Piston for a double-acting gripper cylinder with return springs. Heights are from the lower end of its rod, jaws parallel.

- Cylinder: 40 mm bore, 8 bar on either side.
- Rod: 11.96 mm, threaded M6 in its end, pulled with up to 1.06 kN. It is the only guide, and lets the piston's edge wander 0.14 mm.
- Springs stand on it: the outer, 38 mm over 2.8 mm wire, at −2.2; the inner, 31 mm over 2.2 mm wire, at −1.0.
- Stop: a fixed face at +41.2. The piston must halt after rising 28.45 mm, on a 2 mm rubber washer.
- Nothing may reach below −10.9.
- It carries a seal 40 × 32 × 3, two magnet half rings 39 × 33.1 × 2 that work outside switches, and an O-ring 12 × 1.5 against the rod.
- 1,000 a year.

The magnets must be sensed from outside, so the piston is aluminium. It is turned from 6061-T6, with rim, grooves and rod seat in one chucking so that the seal runs true to the rod, and then anodised.

The rim is 39.5 mm, which leaves 0.25 mm all round. The rod lets it wander 0.14 mm, so it never touches the bore and needs no guide ring.

The stop sets the hub's height: 41.2 − 28.45 − 2 = 10.75 mm above the rod's end. That same hub holds the rod in a 12 mm socket 10.75 mm deep, with the O-ring in a groove inside. Steps of 32.1 and 26.3 mm centre the two springs.

From below, the M6 screw's head sinks into a 6.5 mm deep bore, so it stays clear of what lies underneath. It clamps 4 mm of metal. Seal and magnets have separate grooves, with a 1 mm rib between them.

The part in OpenSCAD (millimetres):

```openscad
// Piston, measured upward from its underside; the rod's lower end, the brief's zero, sits at z = 10.5.

$fn = 96;
eps = 0.01;

EDGE = 0.3;                     // broken edges and small lead-ins
LEAD = 0.5;                     // larger lead-ins
ROD_FIT = 12;
ROD_SCREW_CLEAR = 6.6;
ROD_SCREW_BORE_D = 10.5;
RING_GROOVE_W = 2;              // for every O-ring
PISTON_D = 39.5;
LAND = 0.8;
RIB = 1;
TOP_LAND = 1.2;
MAGNET_ID = 33;
MAGNET_GROOVE_W = 2.1;
SEAL_ROOT_D = 32;
SEAL_GROOVE_W = 3.2;
HUB_D = 24;
PISTON_H = 21.25;               // the hub meets the fixed stop on the rubber washer
PISTON_BORE_DEPTH = 6.5;
ROD_SEAT = 10.5;
ROD_RING_GROOVE_D = 14.4;
ROD_RING_Z = 16;
// each pilot centres its spring from inside
OUTER_PILOT_D = 32.1;
OUTER_PILOT_H = 1.2;
INNER_PILOT_D = 26.3;
INNER_PILOT_H = 2.5;
MAGNET_Z = LAND + MAGNET_GROOVE_W / 2;
SEAL_Z = LAND + MAGNET_GROOVE_W + RIB + SEAL_GROOVE_W / 2;
PISTON_RIM = SEAL_Z + SEAL_GROOVE_W / 2 + TOP_LAND;
PISTON_GROOVES = [[SEAL_ROOT_D, SEAL_Z, SEAL_GROOVE_W], [MAGNET_ID, MAGNET_Z, MAGNET_GROOVE_W]];

// A hole for a fit, down from the origin, with its lead-in.
module reamed(d, depth, lead = EDGE) {
    rotate_extrude()
        polygon([[0, -depth], [d / 2, -depth], [d / 2, -lead],
                 [d / 2 + lead + eps, eps], [0, eps]]);
}

// Half the section of a round piece, from [diameter, z] corners.
module section(points) {
    polygon([for (p = points) [p[0] / 2, p[1]]]);
}

// The cutter for an outside groove round the z axis.
module groove(root, middle, width) {
    rotate_extrude()
        translate([root / 2, middle - width / 2])
            square([root / 2, width]);
}

// Corners of the seats and pilots of both springs, from the outer one's seat at 0 to the end of the hub.
function spring_seats(rim_d, length) =
    let (step = OUTER_PILOT_H + INNER_PILOT_H)
    [[rim_d, 0], [OUTER_PILOT_D, 0],
     [OUTER_PILOT_D, OUTER_PILOT_H - EDGE], [OUTER_PILOT_D - 2 * EDGE, OUTER_PILOT_H],
     [INNER_PILOT_D, OUTER_PILOT_H],
     [INNER_PILOT_D, step - LEAD], [INNER_PILOT_D - 2 * LEAD, step],
     [HUB_D, step], [HUB_D, length - EDGE], [HUB_D - 2 * EDGE, length]];

module piston() {
    difference() {
        rotate_extrude()
            section(concat(
                [[0, 0], [PISTON_D - 2 * EDGE, 0], [PISTON_D, EDGE]],
                [for (p = spring_seats(PISTON_D, PISTON_H - PISTON_RIM)) [p[0], PISTON_RIM + p[1]]],
                [[0, PISTON_H]]));

        for (g = PISTON_GROOVES)
            groove(g[0], g[1], g[2]);

        translate([0, 0, PISTON_H])
            reamed(ROD_FIT, PISTON_H - ROD_SEAT, LEAD);

        translate([0, 0, ROD_RING_Z])
            cylinder(d = ROD_RING_GROOVE_D, h = RING_GROOVE_W, center = true);

        translate([0, 0, -eps]) {
            cylinder(d = ROD_SCREW_CLEAR, h = ROD_SEAT + 2 * eps);
            cylinder(d = ROD_SCREW_BORE_D, h = PISTON_BORE_DEPTH + eps);
        }
    }
}

piston();
```
